- Closes the gap that opens beside a lifting deck, so that no finger gets between deck and body.
- Datum: the top face of the deck's frame, a 12 mm steel plate 673 mm long. The apron hangs from its long edge and rises with it.
- Similar 2 mm strips close the frame's two ends and stand outside its edges.
- The deck lifts 60 mm and may overrun by 3 mm at either end.
- Deck down: the body's upper edge is 3 mm above the datum, its wall 5 mm outside the frame's edge. A fixed rail lies 76 mm below the datum.
- Load: a push by hand.
- Quantity: 400 a year, dry indoor use.

Two limits set the depth. At full lift with overrun the body's edge is 60 mm below the frame's top, so the apron must reach further than that. At the lowest point the fixed rail is 73 mm below, so it must end sooner.

A strip 70 mm deep, set 1 mm under the frame's top, ends at 71 mm. It overlaps the body by 14 mm at normal full lift and by 11 mm at the overrun, and it clears the rail by 2 mm.

It is 2 mm DC01, laser-cut and stitch welded to the frame's edge, with no bend and no holes. The thickness leaves a 3 mm gap to the body's wall, too narrow for a finger. The length is 677 mm, the frame's 673 mm plus a 2 mm end strip at each end, so the corners close.

The part in CadQuery (millimetres):

```python
"""Side apron."""

import cadquery as cq

DECK_END = {-1: 330, 1: 347}  # middle to the deck's front and rear edge
SKIN = 2
DECK_LENGTH = DECK_END[1] + DECK_END[-1]
APRON_H = 70


def apron(length):
    """A strip that hangs from y = 0, which lies 1 mm under the frame's top face."""
    return cq.Workplane("XY").center(0, -APRON_H / 2).rect(length, APRON_H)


result = apron(DECK_LENGTH).extrude(SKIN)
```
